Each of the twelve stator teeth of a servo motor needs 20 turns that carry 32.8 A continuously and 84 A for 3 s, potted in resin at about 125 °C; that makes 240,000 coils a year. The tooth is 15 mm wide and 65 long, with a 0.25 liner on each side and a 5 mm insulating arch over each end; the insulation's inner wall reaches to 55 mm from the motor's axis, the yoke begins at 73.7, and the next coil's half of the slot begins 15° from the tooth's centreline. Both leads leave at the rear, parallel to the axis, and end 21 mm behind the stack: seen from the rear, one 9.05 mm to the left of the centreline and 56.3 from the axis along it, the other 17.0 to the right and 71.9 along. From 17.5 mm behind the stack they run through 2.7 mm holes in a connection board and its copper links.

The current sets the wire. Enamelled copper of 2.5 mm has 4.91 mm², so it runs at 6.7 A/mm², and at 17 during the 3 s peak.

Twenty turns are 40 passes along the tooth, and an even number brings both leads to the rear. They lie in four layers of 13, 11, 11 and 5 passes; the short last layer sits near the yoke, where the slot is widest.

Each layer rests in the grooves of the one below, at a pitch of 2.24 mm. The outermost wire then stays 0.8 mm inside its half of the slot. Stacked squarely at 2.6 mm it would cross the line by 0.3. One pass has no groove: the first of the third layer has a single wire under it, and slips into a free place in the second, 2.24 mm nearer the tooth, where it does no harm.

The wire changes rows in the corners at the tooth's ends, so its long sides stay straight. Corner radii grow from 4 mm by 1 mm a layer. The last lead is bent outward by 5.2 mm to reach its place.

The model, in build123d:

```python
"""Coil. Its z is the motor's axis and runs to the rear from the stack's front; the tooth stands along y.
A name that ends in _AT is a distance behind the motor's flange face, 38 in front of the stack.
"""

import math
from build123d import *

STACK_AT = 38
SHEET, LAYERS = 0.5, 130  # the steel sheets of the tooth
STACK = SHEET * LAYERS
TOOTH_W = 15
TOOTH_TO = 73.7
PAPER = 0.25
ARCH_H = 5
CHEEK_H = (9, 17.5)
WIRE, WIRE_ROOM = 2.5, 2.6  # the copper, and the room that it takes with its enamel
ENAMEL = 0.01  # as drawn; the real coat is 0.05 thick
ROWS, ROW_PITCH, LAYER_PITCH = 13, 1.32, 2.24  # the wire moves on by a row at each end of the tooth, and lies in the grooves of the layer below
WINDING = (range(0, 13), range(12, 1, -1), range(2, 13), range(12, 7, -1))  # each layer's rows, left and right of the tooth in turn: 40 passes, 20 turns
CLIMB = 0.8  # at the tooth's ends each layer lies on the one below; the wire that climbs to the next rides so much higher
JOG, JOG_ANGLE = 5.2, 60  # the last lead is bent outward to its hole in the connection board
BEND_R, BEND_GROWTH = 4, 1  # the first layer's corners, and how they grow with each layer
RING_AT = STACK_AT + STACK + CHEEK_H[1]
RING_T = 1.5
LINK_AT = RING_AT + RING_T
LINK_T = 1.5
STUB = 0.5  # leads and pins stand out so far for the solder
FEED_AT = LINK_AT + LINK_T


def tan(degrees):
    return math.tan(math.radians(degrees))


def polar(radius, degrees):
    return radius * math.cos(math.radians(degrees)), radius * math.sin(math.radians(degrees))


PASSES = [(layer, (-1) ** (row + layer + 1) * (TOOTH_W / 2 + PAPER + WIRE_ROOM / 2 + layer * LAYER_PITCH), TOOTH_TO - PAPER - WIRE_ROOM / 2 - (ROWS - 1 - row) * ROW_PITCH)
          for layer, rows in enumerate(WINDING) for row in rows]
COIL_START, LAST_PASS = PASSES[0][1:], PASSES[-1][1:]
COIL_END = tuple(v * (1 + JOG / math.hypot(*LAST_PASS)) for v in LAST_PASS)
LEAD_END = FEED_AT + STUB - STACK_AT


def coil_straights():
    """The wire's straights from lead to lead, with z from the stack's front. It steps to its next row in one corner at each end of the tooth."""
    top, straights = LEAD_END, []
    for k, ((layer, x0, y0), (next_layer, x1, y1)) in enumerate(zip(PASSES, PASSES[1:])):
        out = ARCH_H + WIRE / 2 + layer * WIRE_ROOM + (next_layer - layer) * CLIMB
        end, y, z = (1, max(y0, y1), STACK + out) if k % 2 else (-1, min(y0, y1), -out)
        r0, r1 = (end * (BEND_R + n * BEND_GROWTH) for n in (layer, next_layer))
        straights += [((x0, y0, top), (x0, y0, z - r0)), ((x0 - r0, y, z), (x1 + r1, y, z))]
        top = z - r1
    cut, up = BEND_R * tan(JOG_ANGLE / 2), Vector(0, 0, 1)
    upper = Vector(*COIL_END, RING_AT - STACK_AT - cut)
    lower = Vector(*LAST_PASS, upper.Z - JOG / tan(JOG_ANGLE))
    slant = (upper - lower).normalized()
    straights += [((*LAST_PASS, top), lower - up * cut), (lower + slant * cut, upper - slant * cut), (upper + up * cut, (*COIL_END, LEAD_END))]
    return [(Vector(a), Vector(b)) for a, b in straights]


straights = coil_straights()
with BuildPart() as coil:
    with BuildLine() as wire:
        for (a, b), (c, d) in zip(straights, straights[1:]):
            Line(a, b)
            ahead, onward = (b - a).normalized(), (d - c).normalized()
            step, radius = (c - b).dot(ahead.cross(onward)), (c - b).dot(ahead)
            if abs(step) < 0.001:
                TangentArc(b, c, tangent=ahead)
            else:
                helix = [b + ahead * v + onward * (radius - u) + ahead.cross(onward) * step * turn / 90 for turn in range(0, 91, 15) for u, v in [polar(radius, turn)]]
                Spline(helix, tangents=(ahead, onward), tangent_scalars=(1, 1))
        Line(*straights[-1])
    with BuildSketch(Plane.XY.offset(LEAD_END)):
        with Locations(COIL_START):
            Circle(WIRE / 2 + ENAMEL)
    sweep(path=wire.line)

result = coil.part
```
